A network strip has to be held above a rail on the tank's power stand. Measure from the rail's top. The rail is 30 mm high and its back is a flat vertical face. The strip's back lies in the same plane. The strip is 44 mm high, 1610 mm long and weighs 3.5 kg; its centre line is 109 mm up. A power unit fills the space between, so only the back is free. The strip has a lengthwise slot in its back with sliding M5 nuts. Two supports stand 1300 mm apart. A 100 N tug on a cord near the strip's end puts 108 N forward on the nearer one. Nothing should show above the strip. The rail is welded and coated with the rest of the stand. 600 a year, two for each tank.

A flat plate behind the rail and the strip does the whole job, since both backs lie in one plane. It needs no bend. I make it from S235, laser cut, 40 x 150 x 4 mm, and weld it to the rail before coating.

The lower 25 mm overlap the rail. The plate ends 6 mm below the strip's top, so it stays hidden.

The tug bends it at the rail's top edge: 108 N x 109 mm = 11.8 Nm. A 40 x 4 mm section has 107 mm³, so the stress is 110 MPa, under half of yield. At 3 mm it would be near 200 MPa.

The screw hole is an upright slot, 5.8 x 10 mm, 134 mm from the foot. It lets the strip settle on the power unit despite weld errors; the sliding nuts take up the error lengthwise.

The model, in FreeCAD:

```python
"""Strip bracket, drawn lying flat: y runs up from its foot, 25 below the rail's top, and z = 0 lies on the rail's back.

STAND_TOP, RAIL_TOPS and the sizes that end in _Z are heights over the floor.
"""

import FreeCAD as App
import Part
from FreeCAD import Vector

CLEAR = {4: 4.8, 5: 5.8, 6: 7}  # clearance holes, ISO 273 coarse
SLOTTED = 10  # length of a screw's slot, which takes up what a weldment strays or grows
STAND_TOP = 1082
RAIL = (60, 30)
RAIL_TOPS = (STAND_TOP, 910)
BRACKET = (40, 150, 4)
BRACKET_Z = STAND_TOP - 25
PDU = (1816, RAIL[0], 85)
PDU_Z = [z + PDU[2] / 2 + 2 for z in RAIL_TOPS]  # each hangs by its slotted ears, just clear of its rail
STRIP = (1610, 58, 44)
STRIP_Z = PDU_Z[0] + (PDU[2] + STRIP[2]) / 2

plate = Part.makeBox(*BRACKET, Vector(-BRACKET[0] / 2, 0, 0))
upright = [e for e in plate.Edges if abs(e.tangentAt(e.FirstParameter).z) > 0.99]
plate = plate.makeFillet(3, upright)

r = CLEAR[5] / 2
top = STRIP_Z - BRACKET_Z + SLOTTED / 2 - r  # centres of the slot's round ends
bottom = STRIP_Z - BRACKET_Z - SLOTTED / 2 + r
outline = [
    Part.Arc(Vector(r, top, 0), Vector(0, top + r, 0), Vector(-r, top, 0)),
    Part.LineSegment(Vector(-r, top, 0), Vector(-r, bottom, 0)),
    Part.Arc(Vector(-r, bottom, 0), Vector(0, bottom - r, 0), Vector(r, bottom, 0)),
    Part.LineSegment(Vector(r, bottom, 0), Vector(r, top, 0)),
]
slot = Part.Face(Part.Wire([c.toShape() for c in outline])).extrude(Vector(0, 0, BRACKET[2]))

result = plate.cut(slot)
Part.show(result)
```
